The steel floor plate of a test machine is too long for the cutting table, so its rear end is a piece of its own. Design that end. Datum: machine centre, y to the rear.

- The main plate is 38.1 mm thick and ends in a square edge along y = 1,110, from x = −341 to 341. Its sides converge there at 60° to that edge.
- The joint must be as strong as the plate and flush on both faces. A pedestal foot crosses it, reaching to y = 1,143, and grout lies below.
- That pedestal can be pulled up with 94 kN. One M24 anchor, tightened to 200 kN, stands behind it at (−175, 1,227).
- A crane eye, M20, goes in at (0, 1,240).
- Nothing may reach beyond y = 1,400.
- Yearly need: 12.

Full strength across the seam calls for a weld right through, and flush faces rule out a lap or a strap. The tip is therefore the same 38.1 mm S235 plate as its neighbour, flame-cut.

The main plate keeps its square edge, and all the preparation is on this small piece, which is easier to handle. Two 45° bevels, each 18 mm deep, leave a root face of 2.1 mm in the middle. Together they take 324 mm² of weld metal; one bevel from a single side would take about twice that and pull the tip out of flat as it cools. The root face butts against the main plate and would stay unwelded, so once the first side is filled, the root is gouged out from the back to sound metal before the second is welded.

The sides carry on the plate's lines, from 681 mm wide at the seam to 467 mm at the end, 185 mm further back. That leaves 56 mm of steel behind the anchor's 25 mm hole. The M20 thread goes right through. Corners are rounded to 30 mm and the top edges broken by 0.5 mm.

The model, in build123d:

```python
"""Base tip."""

import math
from typing import NamedTuple
from build123d import *

X, Y, Z = Vector(1, 0, 0), Vector(0, 1, 0), Vector(0, 0, 1)
THIRDS = (0, 120, 240)
EDGE_BREAK = 0.5  # on the top edges, which a hand meets
PEDESTAL_ANGLES = (210, 330, 90)
BASE_T, BASE_EDGE, BASE_HALF, BASE_CORNER = 38.1, 850, 1005, 30
BASE_SEAM, ROOT_FACE = 1110, 2.1
OPENING_D, OPENING_R = 150, 765
ANCHOR_D, ANCHOR_AT, EYE_R = 25, (-975, -765), 1240
WELL_AT = (910, 46)
JACK_X = (-620, 60, 745)
JACK_Y = -815
SPARE_X = (-355, -290)
BLOCK_SCREW_R, BLOCK_SCREW_ANGLE = 152, 67  # three tapped holes in the main plate, none in the tip
ACCU_AT = (398, -618)
ACCU_ANGLE = 60
ACCU_CLAMPS = (0, 90)
CLAMP_FOOT = 70


def polar(r, angle, z=0):
    return Vector(r * math.cos(math.radians(angle)), r * math.sin(math.radians(angle)), z)


def slope(elevation, azimuth):
    return polar(math.cos(math.radians(elevation)), azimuth, math.sin(math.radians(elevation)))


def handed(v, side):
    """The point or direction on the side +1, or its mirror image in y on the side -1."""
    v = Vector(v)
    return Vector(v.X, side * v.Y, v.Z)


def spot(at, z, x=None):
    """A place with its z along z, and its x as near to x as can be."""
    z = Vector(z).normalized()
    x = Vector(x) if x is not None else (X if abs(z.X) < 0.9 else Y)
    return Plane(Vector(at), x - z * x.dot(z), z).location


def point(place, *at):
    return (place * Pos(Vector(*at))).position


def outline(points, plane=Plane.XZ):
    """A sketch through points: by default the half section (radius, z) of a turned piece.
    A third number is the radius of the arc that arrives at its point."""
    with BuildSketch(plane) as sketch:
        with BuildLine():
            for a, b in zip(points, [*points[1:], points[0][:2]]):
                if len(b) == 3:
                    RadiusArc(a[:2], b[:2], b[2])
                elif math.dist(a[:2], b) > 1e-6:
                    Line(a[:2], b)
        make_face()
    return sketch.sketch


class Bore(NamedTuple):
    """A drilled hole. Where it is tapped, thread is (diameter, pitch, depth); tip is the drill's angle."""
    at: Vector
    way: Vector
    d: float
    depth: float
    thread: tuple = ()
    tip: int = 118

    def seat(self, sunk=0, x=None):
        """The place of a screw, plug or fitting in this hole."""
        return spot(self.at + self.way * sunk, -self.way, x)


COARSE = {4: 0.7, 5: 0.8, 6: 1, 8: 1.25, 10: 1.5, 12: 1.75, 16: 2, 20: 2.5}


def tapped(at, into, d, deep, pitch=None, drilled=None, tip=118):
    pitch = pitch or COARSE[d]
    return Bore(Vector(at), Vector(into), math.floor((d - pitch) * 10 + 1e-6) / 10, drilled or deep + 2 * pitch + 0.5, (d, pitch, deep), tip)


def drilled(at, into, d, depth, tip=118):
    return Bore(Vector(at), Vector(into), d, depth, (), tip)


def drill(holes):
    """Cuts the holes from the part that is being built."""
    drills = []
    for hole in holes:
        r, lead = hole.d / 2, 2 if hole.thread else 0.5
        mouth = [(hole.thread[0] / 2, -lead), (hole.thread[0] / 2, min(hole.thread[2], hole.depth)), (r, min(hole.thread[2], hole.depth))] if hole.thread else [(r, -lead)]
        cone = r / math.tan(math.radians(hole.tip / 2)) if hole.tip < 180 else 0
        section = outline([(0, -lead), *mouth, (r, hole.depth), (0, hole.depth + cone)], Plane(spot(hole.at, hole.way) * Plane.XZ.location))
        drills.append(revolve(section, Axis(hole.at, hole.way), mode=Mode.PRIVATE))
    if drills:
        add(drills, mode=Mode.SUBTRACT)


BLOCK_SCREWS = [polar(BLOCK_SCREW_R, BLOCK_SCREW_ANGLE + turn) for turn in THIRDS]
PEDESTAL_ANCHORS = [handed(WELL_AT, side) for side in (1, -1)]


def thrice(*points):
    return [Vector(x, y, BASE_T).rotate(Axis.Z, turn) for turn in THIRDS for x, y in points]


ACCU = Pos(*ACCU_AT, BASE_T) * Rot(0, 0, ACCU_ANGLE)
JACK_HOLES = [tapped(at, -Z, 16, BASE_T + 4) for at in thrice(*((x, JACK_Y) for x in JACK_X))]
CLAMP_TAPS = [tapped(point(ACCU, x, side * CLAMP_FOOT, 0), -Z, 8, 20) for x in ACCU_CLAMPS for side in (1, -1)]
BASE_HOLES = [*JACK_HOLES, *CLAMP_TAPS, *(tapped(at + Z * BASE_T, -Z, 12, 23) for at in BLOCK_SCREWS),
              *(drilled(at, -Z, ANCHOR_D, BASE_T + 1) for at in thrice(ANCHOR_AT)),
              *(drilled(at.rotate(Axis.Z, angle) + Z * BASE_T, -Z, ANCHOR_D, BASE_T + 1) for angle in PEDESTAL_ANGLES for at in PEDESTAL_ANCHORS),
              *(tapped(at, -Z, 20, BASE_T + 5) for at in thrice((0, EYE_R))),
              *(tapped((x, JACK_Y, BASE_T), -Z, 12, BASE_T + 4) for x in SPARE_X)]


def base_outline():
    with BuildSketch() as sketch:
        Polygon(*((p.X, p.Y) for p in thrice((-BASE_HALF, -BASE_EDGE), (BASE_HALF, -BASE_EDGE))), align=None)
        fillet(sketch.vertices(), BASE_CORNER)
        with PolarLocations(OPENING_R, 3, 90):
            Circle(OPENING_D / 2, mode=Mode.SUBTRACT)
    return sketch.sketch


def base_slab():
    """Plate and tip as one, with the top edges broken."""
    with BuildPart() as part:
        extrude(base_outline(), BASE_T)
        chamfer(part.edges().group_by(Axis.Z)[-1], EDGE_BREAK)
    return part.part


SEAM_BEVELS = [Plane((0, BASE_SEAM, (BASE_T + side * ROOT_FACE) / 2), X, slope(side * 45, -90)) for side in (1, -1)]


def sunk(holes):
    return [hole.seat(hole.depth) for hole in holes if hole.tip == 180]


with BuildPart() as part:
    add(base_slab())
    split(bisect_by=Plane.ZX.offset(BASE_SEAM), keep=Keep.TOP)
    for bevel in SEAM_BEVELS:
        split(bisect_by=bevel, keep=Keep.BOTTOM)
    drill([hole for hole in BASE_HOLES if hole.at.Y > BASE_SEAM])

result = part.part
```
